- The on-off button that pupils press at the back of a small robot.
- Datum: end of the switch's stem when latched on; distances outward, mm.
- Stem: 3 square. It moves 1.5 outward to off and 1 inward at full press.
- Housing wall: inner face at 3.7, outer face at 5.3, with a Ø5.4 hole. Behind it, a Ø7 passage is free.
- The button must stand out of the wall in every position and must not fall out or be pulled out.
- A hand can press with up to 50 N.
- White, 200 a year, stored at up to 50 °C.

A button that clips onto the stem could be pulled off, so this one only lies against it and is held by the wall. A flange of 6.4 mm cannot pass the 5.4 mm hole, and it still runs freely in the 7 mm passage. At 1.4 mm thick it clears the wall by 0.8 mm when the switch is off.

The shank is 4.8 mm across, 0.3 mm clear a side. With a total length of 7.4 mm it stands 2.1 mm out of the wall when on, 3.6 mm when off and 1.1 mm at full press. A 50 N push gives 50 / 18.1 = 2.8 MPa in the shank, which is nothing for PETG.

It is printed upright and solid, flange on the bed, in fine layers because it is so small. Both ends are chamfered 0.4 mm.

The model, in CadQuery:

```python
"""Switch cover."""

import cadquery as cq

LEAD_IN = 0.4  # chamfer at both ends
COVER_D, COVER_H, FLANGE_D, FLANGE_T = 4.8, 7.4, 6.4, 1.4  # the button is captive behind the wall

result = (
    cq.Workplane("XY")
    .circle(FLANGE_D / 2)
    .extrude(FLANGE_T)
    .faces(">Z")
    .workplane()
    .circle(COVER_D / 2)
    .extrude(COVER_H - FLANGE_T)
    .faces("<Z or >Z")
    .edges()
    .chamfer(LEAD_IN)
)
```
